Inside a holder for 10 x 38 mm fuses, current of up to 10 A must pass continuously from one fuse cap to a wire clamp. With the fuse's middle and axis as datum, the cap is 10.3 mm in diameter, lies 9.5 to 19 mm out, swings in from above and is to be pressed with about 10 N from each side; the housing's shelf lies 14.5 mm below the axis, and 42.4 mm out, where the support drops to 20.7 mm below it, an M4 screw presses down on the part while a cage, 6.8 mm wide inside and 8 mm long, squeezes the wire against its underside. The housing is 14.9 mm wide inside and its clamp chamber ends 46.6 mm out; the air reaches 40 °C, and the yearly need is 12,000.

Spring clip and wire tail are one piece, so there is no joint between them to heat up or work loose. The metal must both conduct and spring: 10 N on a jaw 14 mm above its base gives 10 x 14 / (5.5 x 0.76² / 6) = 260 MPa, which would leave annealed copper bent. Hence phosphor bronze strip, 0.76 mm thick, stamped and tinned.

The jaws are 5.5 mm wide and stand 10.3 mm apart with the fuse in. They are formed closer than that, so the cap has to spread them. Their lips flare 30 degrees to catch the cap as it swings down.

The tail is 6.4 mm wide to pass through the cage. It is the smallest section that takes the whole current, 6.4 x 0.76 = 4.86 mm², and carries 10 / 4.86 = 2.06 A/mm². A step of 6.2 mm takes it down to the clamp.

The step's bends lie square to those of the jaws, so they cannot both run straight across the grain. The step has inside radii of three thicknesses, the jaws two.

The model, in build123d:

```python
"""Long contact. The fuse's middle lies at y = -6.8 and its axis at z = 37.5; +y is outward and +z up."""

from collections import namedtuple
from math import cos, radians, sin
from build123d import *

SIDES = (-1, 1)
STRIP = 0.76
Clamp = namedtuple("Clamp", "width opening length t r screw screw_l tail driver entry")
SMALL = Clamp(6.8, 4.8, 6, 1.21, 0.61, 3, 12, 3.4, 4.9, (4.9, 7.2))  # for an ISO 8764 no. 1 blade, 4.5 across
LARGE = Clamp(10.6, 9, 8, 1.9, 1, 4, 16, 6.4, 6.4, (7.6, 10.5))  # for a no. 2 blade, 6 across
PITCH, WALL = 17.7, 1.4
HALF, DEPTH = PITCH / 2, PITCH / 2 - WALL
CLAMP_Y = 35.6
ROOM = 30
FLOOR = 23
Pole = namedtuple("Pole", "x bar clamp vents columns")  # across, underside of the clamp's bar, clamp, heights and spans of the vents
SINGLE = Pole(0, 16.8, LARGE, (20, 22.5, 30.5, 33, 35.5), [(1, DEPTH - 0.5)])
LIVE = Pole(3.85, FLOOR, SMALL, (28.5, 31, 33.5), [(1, 3.2), (4.8, DEPTH - 0.5)])
FUSE_D = 10.3
FUSE_Y = -6.8
FUSE_Z = 37.5
JAW_Y, JAW_W, JAW_FLARE, JAW_LIP, JAW_R, SPINE, TAB = {-1: -21.5, 1: 10.6}, 5.5, 30, 2.4, 2 * STRIP, 8.4, 7.9
JAW_X, JAW_TOP, EAR_Z = (FUSE_D + STRIP) / 2, FUSE_Z + 1.5, (FUSE_Z - 3.5, FUSE_Z + 0.5)
RISER_Y, RISER_R = 27.2, 3 * STRIP


def span(u0, u1, v0, v1):
    return [(u0, v0), (u1, v0), (u1, v1), (u0, v1)]


def mirrored(half):
    """The points of one side, followed by those of the other."""
    return half + [(-u, v) for u, v in reversed(half)]


def bent(path, t, r=0):
    """Section of a strip whose middle line follows the path."""
    with BuildSketch() as section:
        with BuildLine():
            if len(path) > 2:
                FilletPolyline(path, radius=r + t / 2)
            else:
                Line(path)
        trace(line_width=t)
    return section.sketch


FLARE_OUT, FLARE_ON = JAW_LIP * sin(radians(JAW_FLARE)), JAW_LIP * cos(radians(JAW_FLARE))
EAR_Y = JAW_Y[-1] + JAW_W / 2
EAR_PATH = [(EAR_Y, -JAW_X), (EAR_Y + 1.2, -JAW_X), (EAR_Y + 1.2 + FLARE_ON, -JAW_X - FLARE_OUT)]
JAW_PATH = mirrored([(-JAW_X - FLARE_OUT, JAW_TOP + FLARE_ON), (-JAW_X, JAW_TOP), (-JAW_X, FLOOR + STRIP / 2)])


def bar_path(pole, end):
    """Outward from under the jaws, and down to the clamp where that lies lower."""
    top, tail = FLOOR + STRIP / 2, pole.bar + STRIP / 2
    riser = [(RISER_Y, top), (RISER_Y, tail)] if tail < top else []
    return [(end * FUSE_Y + TAB, top), *riser, (CLAMP_Y + pole.clamp.length / 2, tail)]


def contact_bar(pole, end, more=0):
    """Seen from above; laid flat, it is longer by more."""
    with BuildSketch() as bar:
        Polygon(span(-SPINE / 2, SPINE / 2, FUSE_Y + end * TAB, end * (ROOM - 0.1 + more)))
        half = pole.clamp.tail / 2
        Polygon(span(pole.x - half, pole.x + half, end * (ROOM - 1.7 + more), end * (CLAMP_Y + pole.clamp.length / 2 + more)))
    return bar.sketch


def make_contact(pole, end):
    """Fuse clip and clamp tail in one."""
    with BuildPart() as contact:
        with BuildSketch(Plane.YZ):
            add(bent([(end * y, z) for y, z in bar_path(pole, end)], STRIP, RISER_R))
        extrude(amount=HALF, both=True)
        with BuildSketch():
            add(contact_bar(pole, end))
        extrude(amount=FUSE_Z, mode=Mode.INTERSECT)
        with BuildSketch(Plane.XZ.offset(-JAW_Y[end])):
            add(bent(JAW_PATH, STRIP, JAW_R))
        extrude(amount=JAW_W / 2, both=True)
        if end < 0:
            with BuildSketch(Plane.XY.offset(EAR_Z[0])):
                for i in SIDES:
                    add(bent([(i * x, y) for y, x in EAR_PATH], STRIP, JAW_R))
            extrude(amount=EAR_Z[1] - EAR_Z[0], dir=(0, 0, 1))
    return contact.part


short_live, long_live, short_single, long_single = (make_contact(pole, end) for pole in (LIVE, SINGLE) for end in SIDES)

result = long_single
```
